- Front of a laboratory bath's control pod. Takes 100 N downward at the knob. 4,000 a year.
- Datum: middle of the face's lower edge; x right, y up the face, z outward; mm. The face leans back 25°.
- Housing: front 128 wide, about 122 between its cheeks, eave over the top edge at about y 55. Lips 2.5 thick hang behind the panel at x ±55, down to y 47.5. Each cheek has a seat at z -24.3 to -35.2, y 0 to 3.
- Base: vertical slots 11 x 3 at x -52 and 40, near y -2, z -48. They go right through. In front of them a rim about 122 wide, its top at y 0, z -42 to -45, bears the panel from below.
- Switch: snaps into 13.2 x 19.4 at (-50,30), sheet 2.5 thick.
- Display: 44 x 17 visible at (-14,33.5), window glued behind. Lamps, 3 mm: (34,50), (44,50). Knob shaft, 6 mm: (36,26), marked 20 to 180 °C.
- Circuit board at z -12, 2.9 screws: (-34,11), (53,11), (-34,48.5), (22,48.5).
- The pod needs air from below.

The panel hooks into the housing, yet must bear a leaning hand. PC-ABS V0 is tough and flame-retardant, and injection moulding gives hooks, keys and bosses in one piece.

- The face is 2.5 mm thick, as the switch's barbs need. Its top edge is bevelled to fall outward under the eave, so drips run off.
- A floor runs 43 mm back from the lower edge. Two toes at its end stand in the base's slots, and a key at each side fits the cheeks with 0.2 mm of play.
- Two hooks reach about 3 mm up behind the housing's lips. A gusset ties each to the floor, so a push on the face also goes down into the base.
- Sixteen shallow slots under the floor end in 2.2 mm holes, which let air in and keep fingers out.
- Four cored bosses hold the board. The dial is sunk 0.3 mm, with nine marks 30 degrees apart, one for each 20 °C.

The part in build123d (millimetres):

```python
"""Panel."""

from functools import cache
from math import cos, radians, sin, tan
from build123d import *

DRAFT = 0.6
POD_X = -36
POD_W = 128
BASE_Z = 5
TOES_X, TOE_Y, TOE_W = (16, -76), 107, 10
LEAN, PANEL_H, PANEL_T, TOP_BEVEL, FLOOR_L, FLOOR_W = 25, 55, 2.5, 1.4, 43, 121
FLOOR_T, FLOOR_END_T = 3, 2.5
KEY_FRONT = -24.5
KEY_BACK = -35
PANEL = Plane((POD_X, 150, 28.5), x_dir=(-1, 0, 0), z_dir=(0, cos(radians(LEAN)), sin(radians(LEAN))))
SWITCH_AT = (-50, 30)
SWITCH_CUT = (13.2, 19.4)
DISPLAY_AT = (-14, 33.5)
DISPLAY = (44, 17)
KNOB_AT = (36, 26)
LAMPS_AT = [(34, 50), (44, 50)]
DIAL_R = 14.5
DIAL_FROM, DIAL_STEP, DIAL_TICKS = -45, 30, 9
SLOT_GROUPS, SLOT_PITCH = [(-43.5, 6), (0, 4), (43.5, 6)], 5.2
HOOKS_X = (-55, 55)
HOOK_W = 10
HOOK_Y = 47
HOOK_L = 3.6
HOOK_GAP = 2.65
GUSSET_X, GUSSET_T, GUSSET_TOP = 59.3, 2.3, 5
SHAFT_D = 6
BOARD_DEPTH = 12
CONTROL_SCREWS = [(-34, 11), (53, 11), (-34, 48.5), (22, 48.5)]
UP = (Align.CENTER, Align.CENTER, Align.MIN)


def drafted(x, y, width, depth, z0, z1, draft):
    """A block about (x, y), of that size at z0, which narrows toward z1."""
    less = 2 * abs(z1 - z0) * tan(radians(draft))
    return Solid.make_loft([Wire.make_rect(width - d, depth - d, Plane((x, y, z))) for z, d in ((z0, 0), (z1, less))], ruled=True)


def post(x, y, d, z0, z1, draft):
    """A round post, of that diameter at z0, which narrows toward z1."""
    high = abs(z1 - z0)
    return Solid.make_cone(d / 2, d / 2 - high * tan(radians(draft)), high, Plane((x, y, z0), z_dir=(0, 0, z1 - z0)))


def sector(r0, r1, angle):
    return Face.revolve(Edge.make_line((r0, 0), (r1, 0)), angle, Axis.Z)


def panel_slots():
    """The perforated screen behind the slots is moulded with them"""
    with BuildPart() as part:
        with BuildSketch(Plane.XZ):
            for x, count in SLOT_GROUPS:
                with Locations((x, -17)), GridLocations(SLOT_PITCH, 0, count, 1):
                    Rectangle(2.6, 16)
        extrude(amount=-0.7)
        with BuildSketch(Plane.XZ):
            for x, count in SLOT_GROUPS:
                with Locations((x, -17)), GridLocations(SLOT_PITCH, 4, count, 4):
                    Circle(1.1)
        extrude(amount=-FLOOR_T)
    return part.part


TOE = [tuple(PANEL.to_local_coords(Vector(0, TOE_Y + dy, z)))[1:] for dy, z in ((1.3, 9.1), (1.2, BASE_Z + 0.2), (-1.2, BASE_Z + 0.2), (-1.3, 9.9))]


@cache
def make_panel():
    back = -PANEL_T - HOOK_GAP
    throat = [(HOOK_Y + HOOK_L, back), (HOOK_Y, back + 0.1), (HOOK_Y, -PANEL_T)]
    with BuildPart() as part:
        with BuildSketch():
            RectangleRounded(POD_W, PANEL_H, 0.8, align=(Align.CENTER, Align.MIN))
        extrude(amount=-PANEL_T)
        with BuildSketch(Plane.YZ):  # the top edge falls outward, under the roof's eave
            Polygon((PANEL_H - TOP_BEVEL, 0), (PANEL_H, -PANEL_T), (PANEL_H, 0), align=None)
        extrude(amount=POD_W, both=True, mode=Mode.SUBTRACT)
        with BuildSketch(Plane.YZ) as floor:
            Polygon((0, -PANEL_T), (0, -FLOOR_L), (FLOOR_END_T, -FLOOR_L), (FLOOR_T, -PANEL_T), align=None)
        extrude(amount=FLOOR_W / 2, both=True)
        keys = Box(POD_W, 10, KEY_FRONT - KEY_BACK, align=UP, mode=Mode.PRIVATE).translate((0, 0, KEY_BACK))
        add(extrude(floor.sketch, amount=POD_W / 2 - 0.5, both=True, mode=Mode.PRIVATE) & keys)
        add(panel_slots(), mode=Mode.SUBTRACT)
        with BuildSketch(Plane.YZ, mode=Mode.PRIVATE) as gusset:  # ties each hook to the floor, whose end rests on the base's rim
            Polygon((1, -PANEL_T), (1, -FLOOR_L), (FLOOR_END_T, -FLOOR_L), (HOOK_Y + HOOK_L, back - GUSSET_TOP), *throat, align=None)
        for side in (-1, 1):
            add(extrude(gusset.sketch, amount=POD_W, both=True, mode=Mode.PRIVATE) & drafted(side * GUSSET_X, 0, GUSSET_T, 3 * PANEL_H, -PANEL_T, -FLOOR_L, 0.5))
        for x in TOES_X:  # toes that stand in the base's slots
            with BuildSketch(Plane.YZ.offset(POD_X - x)):
                Polygon((0, -FLOOR_L), *TOE, (FLOOR_END_T, -FLOOR_L), align=None)
            extrude(amount=TOE_W / 2, both=True)
        for x in HOOKS_X:  # hooks behind the housing's lips
            with BuildSketch(Plane.YZ.offset(x)):
                Polygon((HOOK_Y - 2.2, -PANEL_T), (HOOK_Y - 2, back - 2), (HOOK_Y + HOOK_L, back - 1.8), *throat, align=None)
            extrude(amount=HOOK_W / 2, both=True)
        for x, y in CONTROL_SCREWS:
            add(post(x, y, 6, -PANEL_T, -BOARD_DEPTH, DRAFT))
            add(post(x, y, 2.5, -BOARD_DEPTH, -PANEL_T, DRAFT), mode=Mode.SUBTRACT)
        with BuildSketch():
            with Locations(SWITCH_AT):
                Rectangle(*SWITCH_CUT)
            with Locations(DISPLAY_AT):
                RectangleRounded(*DISPLAY, 0.5)
            with Locations(KNOB_AT):
                Circle(SHAFT_D / 2 + 0.6)
            with Locations(*LAMPS_AT):
                Circle(1.65)
        extrude(amount=-PANEL_T, mode=Mode.SUBTRACT)
        with BuildSketch():  # the dial: an arc, and a tick for each 20 C
            with Locations(Location(KNOB_AT, DIAL_FROM)):
                add(sector(DIAL_R - 0.5, DIAL_R + 0.5, DIAL_STEP * (DIAL_TICKS - 0.5)))
                with PolarLocations(DIAL_R + 0.7, DIAL_TICKS, 0, DIAL_STEP * DIAL_TICKS):
                    Rectangle(2.4, 0.7)
        extrude(amount=-0.3, mode=Mode.SUBTRACT)
    return part.part


result = make_panel()
```
